Please design the body that bolts a 60 mm planetary gearbox to its machine and holds its fixed ring gear. Datum: mounting face, plus toward the motor.

- Machine: pilot 50 g6, 7 high; four M5 bolts on a 70 circle at the corners, entered from behind.
- Output seal: Ø47 x 7, from -6.7.
- Taper bearing cup: Ø47 x 9, pressed rearward, back face at 12.5.
- Ball bearing: Ø52 x 7, pressed forward, front face at 28.5; outer ring Ø47.8 inside.
- Three planets: 35 teeth, module 0.6, 20°, left-hand helix 11°, shift -0.25, teeth thinned by 0.012, tips Ø22.3, centres 13.7 out, stations 17.5 to 27.5. They enter from behind. The ring needs 81 teeth and 0.018 play.
- Motor adapter: face at 32.5, bore 56 H6 x 4.7 deep, four M3 screws on a 62 circle from -33°, Ø3 dowel at +33°, joint greasetight.

Peak loads: 40 Nm on the ring; 2,340 N front and 810 N rear bearing. Stay within 60 square. 3,000 a year.

The ring and both bearing seats must share one axis, so I make them in one piece. It is a 42CrMo4 forging, turned, with the ring teeth shaped in place and induction hardened.

The tooth roots lie at Ø50, which leaves 5 mm to the flats. A groove of Ø50.8, 4 mm wide, lets the shaping tool leave the teeth at their front end. Behind them a Ø50.2 relief passes the planets, whose tips sweep Ø49.7. The shoulder round it touches only the ball bearing's outer ring. The cup bears on a shoulder of Ø43.

Four corner reliefs make room for the bolts. Their rounded corners come to 30.1 mm from the axis, and an M5 head reaches in to 30.75.

The rear spigot is Ø55.98 and 4 mm high. Its groove, Ø54.4, squeezes a 1 mm O-ring cord by a fifth. Wheel reliefs at the pilot and bearing shoulders let the seats be ground to the corner.

The model, in FreeCAD:

```python
"""Housing. Flange, pilot, both main bearing seats and the ring gear in one piece. Origin in the mounting face."""

import math
import FreeCAD as App
import Part
from FreeCAD import Vector

FRAME = 60
BODY_L = 72.5
CORNER_D = 79  # the flange has its corners turned
WAIST_D = 69
FLANGE_T = 7.5
FLANGE_CHAMFER = 0.4
JOINT_AT = 32.5  # housing meets adapter
NOTCH_WALL, NOTCH_R, NOTCH_FILLET = 19.8, 5, 0.75  # corner reliefs for the mounting bolts
LEAD = 0.3  # lead-in on bores and on the screw and dowel holes
UNDERCUT_W, UNDERCUT_DEEP = 0.9, 0.2  # wheel relief at ground shoulders
PILOT_D, PILOT_H, PILOT_CHAMFER, PILOT_PLAY = 50, 7, 0.4, 0.02
PILOT_GROUND_D = PILOT_D - PILOT_PLAY
BOLT_CIRCLE, BOLT_HOLE_D, BOLT_SINK_D = 70, 5.5, 6.6
MODULE, PRESSURE_ANGLE, HELIX = 0.6, 20, 11
PLANET_TEETH = 35
RING_TEETH = 81
ORBIT_R, PLANET_SHIFT = 13.7, -0.25
FACE_MODULE = MODULE / math.cos(math.radians(HELIX))
FACE_PRESSURE = math.atan(math.tan(math.radians(PRESSURE_ANGLE)) / math.cos(math.radians(HELIX)))


def involute(angle):
    return math.tan(angle) - angle


def shift_to_mesh(teeth):
    """The profile shift that brings a mesh to ORBIT_R. Teeth and shift are the sum of its two gears, or for the ring their difference."""
    working = math.acos(FACE_MODULE * teeth / 2 * math.cos(FACE_PRESSURE) / ORBIT_R)
    return (involute(working) - involute(FACE_PRESSURE)) * teeth / 2 / math.tan(math.radians(PRESSURE_ANGLE))


RING_SHIFT = shift_to_mesh(RING_TEETH - PLANET_TEETH) + PLANET_SHIFT  # -0.79
PLANET_TIP_D = FACE_MODULE * PLANET_TEETH + 2 * MODULE * (1 + PLANET_SHIFT)
RING_ROOT_D = 2 * ORBIT_R + PLANET_TIP_D + 0.5 * MODULE
RING_TIP_D = 48
MESH_AT = 22.5  # middle of the gears
TOOTH_LEAD = 0.6
SUN_BACKLASH, RING_BACKLASH = 0.012, 0.018
FRONT_OD = 47
FRONT_W = 12
CUP_W = 9
REAR_OD = 52  # 71808-B, 40 degree contact, 4.9 kN dynamic
FRONT_BEARING_AT = 0.5
REAR_BEARING_AT = 28.5
CUP_AT, CUP_HOUSED_D = FRONT_BEARING_AT + FRONT_W - CUP_W, FRONT_OD - 0.02  # N7; the seal's seat ahead of it is H8, and lets the cup pass
FRONT_SHOULDER_AT, FRONT_SHOULDER_D = FRONT_BEARING_AT + FRONT_W, 43
RUNOUT_AT, RUNOUT_D = 13.8, 50.8  # groove in which the shaping tool leaves the teeth
RING_AT, RING_END_AT = 17.8, 28.2
REAR_RELIEF_D = 50.2  # lets the planets pass; the shoulder round it bears on the outer ring only
SPIGOT_D, SPIGOT_H, SPIGOT_PLAY, SPIGOT_CHAMFER = 56, 4, 0.02, 0.5  # H6/g6: it centres the input in the ring
O_GROOVE_AT, O_GROOVE_W, O_GROOVE_D = 33.5, 1.3, 54.4
SCREW_D = 3
SCREW_CIRCLE = 62
SCREW_ANGLE = 33
SCREW_THREAD_L = 7.5
SCREW_DRILL_L = 9.5
DOWEL_D = 3
DOWEL_IN = 5
DOWEL_DRILL_D = 2.8
DOWEL_PRESS_D = 2.98
COARSE_PITCH = {3: 0.5, 5: 0.8}
DRILL_POINT = 140


def half_section(*corners):
    """Half of a turned section, from (diameter, z) corners."""
    points = [Vector(d / 2, 0, z) for d, z in corners]
    return Part.Face(Part.makePolygon(points + points[:1]))


def band(d_from, d_to, z, width):
    """Half section of a groove or a plain ring."""
    return half_section((d_from, z), (d_to, z), (d_to, z + width), (d_from, z + width))


def turn(section):
    return section.revolve(Vector(0, 0, 0), Vector(0, 0, 1), 360)


def point_length(d):
    return d / 2 / math.tan(math.radians(DRILL_POINT / 2))


def blind_hole(d, depth, sink_d, sink_angle=90, drill_d=None, drill_depth=None):
    """A countersunk hole from z = 0 down to a drill's point; if tapped or reamed, the drill goes on deeper."""
    drill_d, drill_depth = drill_d or d, drill_depth or depth
    sink = (sink_d - d) / 2 / math.tan(math.radians(sink_angle / 2))
    beyond = [(drill_d, -depth), (drill_d, -drill_depth)] if drill_d < d else []
    return turn(half_section((0, 0), (sink_d, 0), (d, -sink), (d, -depth), *beyond, (0, -drill_depth - point_length(drill_d))))


def tapped_hole(d, depth, drill_depth, sink_angle=90):
    return blind_hole(d, depth, d + 2 * LEAD, sink_angle, d - COARSE_PITCH[d], drill_depth)


def corner_notches(floor, length):
    """The four L-shaped reliefs through which the mounting bolts are reached."""
    notch = Part.makeBox(FRAME / 2, FRAME / 2, length, Vector(NOTCH_WALL, NOTCH_WALL, floor))
    notch = notch.makeFillet(NOTCH_R, [e for e in notch.Edges if e.BoundBox.ZLength > length / 2])
    notch = notch.makeFillet(NOTCH_FILLET, [e for e in notch.Edges if e.BoundBox.ZMax < floor + 0.01])
    return [notch.rotated(Vector(0, 0, 0), Vector(0, 0, 1), 90 * k) for k in range(4)]


def rim(part, z):
    """The outline of the flat face at z."""
    faces = [f for f in part.Faces if isinstance(f.Surface, Part.Plane) and abs(f.CenterOfMass.z - z) < 1e-4]
    return max(faces, key=lambda face: face.Area).OuterWire.Edges


def root_of_shoulder(part, z):
    circles = [e for e in part.Edges if isinstance(e.Curve, Part.Circle) and abs(e.Curve.Center.z - z) < 0.01]
    return min(circles, key=lambda edge: edge.Curve.Radius)


def polar(r, degrees, z=0):
    return Vector(r * math.cos(math.radians(degrees)), r * math.sin(math.radians(degrees)), z)


def helix_lead(teeth):
    return math.pi * FACE_MODULE * teeth / math.tan(math.radians(HELIX))


def half_tooth(teeth, shift, d, thinned=0):
    """Half the angle, in degrees, that an involute tooth spans at diameter d."""
    pitch_d = FACE_MODULE * teeth
    at_d = math.acos(min(1, pitch_d * math.cos(FACE_PRESSURE) / d))
    on_pitch_circle = (math.pi / 2 + 2 * shift * math.tan(math.radians(PRESSURE_ANGLE))) / teeth - thinned / pitch_d
    return math.degrees(on_pitch_circle + involute(FACE_PRESSURE) - involute(at_d))


def spline(points):
    curve = Part.BSplineCurve()
    curve.interpolate(points)
    return curve.toShape()


def helical_gear(teeth, shift, root_d, tip_d, hand, z_from, z_to, z_mesh, thinned=0):
    """A toothed cylinder with a tooth on +X at z_mesh; hand is 1 for right and -1 for left."""
    twist = hand * 360 / helix_lead(teeth)
    flank = [root_d + (tip_d - root_d) * k / 7 for k in range(8)]
    spans = [(d / 2, half_tooth(teeth, shift, d, thinned)) for d in flank]
    outline = []
    for tooth in range(teeth):
        middle = 360 * tooth / teeth + twist * (z_from - z_mesh)
        rising = [polar(r, middle - span) for r, span in spans]
        falling = [polar(r, middle + span) for r, span in reversed(spans)]
        outline += [
            spline(rising),
            Part.Arc(rising[-1], polar(tip_d / 2, middle), falling[0]).toShape(),
            spline(falling),
            Part.Arc(falling[-1], polar(root_d / 2, middle + 180 / teeth), polar(root_d / 2, middle + 360 / teeth - spans[0][1])).toShape(),
        ]
    height = z_to - z_from
    sweep = Part.BRepOffsetAPI.MakePipeShell(Part.Wire([Part.makeLine(Vector(0, 0, 0), Vector(0, 0, height))]))
    sweep.setAuxiliarySpine(Part.makeHelix(helix_lead(teeth), height, 1, 0, hand < 0), True, False)
    sweep.add(Part.Wire(outline))
    sweep.build()
    sweep.makeSolid()
    return sweep.shape().translated(Vector(0, 0, z_from))


spigot_d, end = SPIGOT_D - SPIGOT_PLAY, JOINT_AT + SPIGOT_H
housing = turn(half_section(
    (FRONT_OD + 2 * LEAD, -PILOT_H), (PILOT_GROUND_D - 2 * PILOT_CHAMFER, -PILOT_H), (PILOT_GROUND_D, PILOT_CHAMFER - PILOT_H), (PILOT_GROUND_D, 0),
    (CORNER_D, 0), (CORNER_D, FLANGE_T), (WAIST_D, FLANGE_T), (WAIST_D, JOINT_AT),
    (spigot_d, JOINT_AT), (spigot_d, end - SPIGOT_CHAMFER), (spigot_d - 2 * SPIGOT_CHAMFER, end),
    (REAR_OD + 2 * LEAD, end), (REAR_OD, end - LEAD), (REAR_OD, REAR_BEARING_AT), (REAR_RELIEF_D, REAR_BEARING_AT), (REAR_RELIEF_D, RING_END_AT),
    (RING_TIP_D, RING_END_AT - TOOTH_LEAD), (RING_TIP_D, RUNOUT_AT), (FRONT_SHOULDER_D, RUNOUT_AT), (FRONT_SHOULDER_D, FRONT_SHOULDER_AT),
    (CUP_HOUSED_D, FRONT_SHOULDER_AT), (CUP_HOUSED_D, CUP_AT), (FRONT_OD, FRONT_BEARING_AT), (FRONT_OD, LEAD - PILOT_H)))
housing = housing.makeFillet(NOTCH_FILLET, [root_of_shoulder(housing, FLANGE_T)])

# Grooves: three wheel reliefs, the teeth's run-out and the O-ring
for groove in (
    band(PILOT_D - 2 * UNDERCUT_DEEP, PILOT_D, -UNDERCUT_W, UNDERCUT_W),
    band(CUP_HOUSED_D, FRONT_OD + 2 * UNDERCUT_DEEP, FRONT_SHOULDER_AT, -UNDERCUT_W),
    band(REAR_OD, REAR_OD + 2 * UNDERCUT_DEEP, REAR_BEARING_AT, UNDERCUT_W),
    band(RING_TIP_D, RUNOUT_D, RUNOUT_AT, RING_AT - RUNOUT_AT),
    band(O_GROOVE_D, SPIGOT_D, O_GROOVE_AT, O_GROOVE_W),
):
    housing = housing.cut(turn(groove))

# Flats and corner reliefs
housing = housing.common(Part.makeBox(FRAME, FRAME, 2 * BODY_L, Vector(-FRAME / 2, -FRAME / 2, -BODY_L)))
housing = housing.cut(corner_notches(FLANGE_T, JOINT_AT)).removeSplitter()
housing = housing.makeChamfer(FLANGE_CHAMFER, rim(housing, 0))

# Mounting holes
bolt_hole = turn(half_section(
    (0, 0), (BOLT_SINK_D, 0), (BOLT_HOLE_D, (BOLT_SINK_D - BOLT_HOLE_D) / 2), (BOLT_HOLE_D, FLANGE_T), (0, FLANGE_T)))
housing = housing.cut([bolt_hole.translated(polar(BOLT_CIRCLE / 2, 45 + 90 * k)) for k in range(4)])

# Threads and dowel hole for the adapter
thread = tapped_hole(SCREW_D, SCREW_THREAD_L, SCREW_DRILL_L, sink_angle=118)
dowel_hole = blind_hole(DOWEL_PRESS_D, DOWEL_IN, DOWEL_D + 2 * LEAD, 118, DOWEL_DRILL_D, DOWEL_IN + 1)
housing = housing.cut([thread.translated(polar(SCREW_CIRCLE / 2, 90 * k - SCREW_ANGLE, JOINT_AT)) for k in range(4)])
housing = housing.cut(dowel_hole.translated(polar(SCREW_CIRCLE / 2, SCREW_ANGLE, JOINT_AT)))

# Involute ring teeth
housing = housing.cut(helical_gear(
    RING_TEETH, RING_SHIFT, RING_TIP_D - 0.2, RING_ROOT_D, -1, RING_AT - 0.2, RING_END_AT + 0.2, MESH_AT, SUN_BACKLASH - RING_BACKLASH))

result = housing.removeSplitter()
Part.show(result)
```
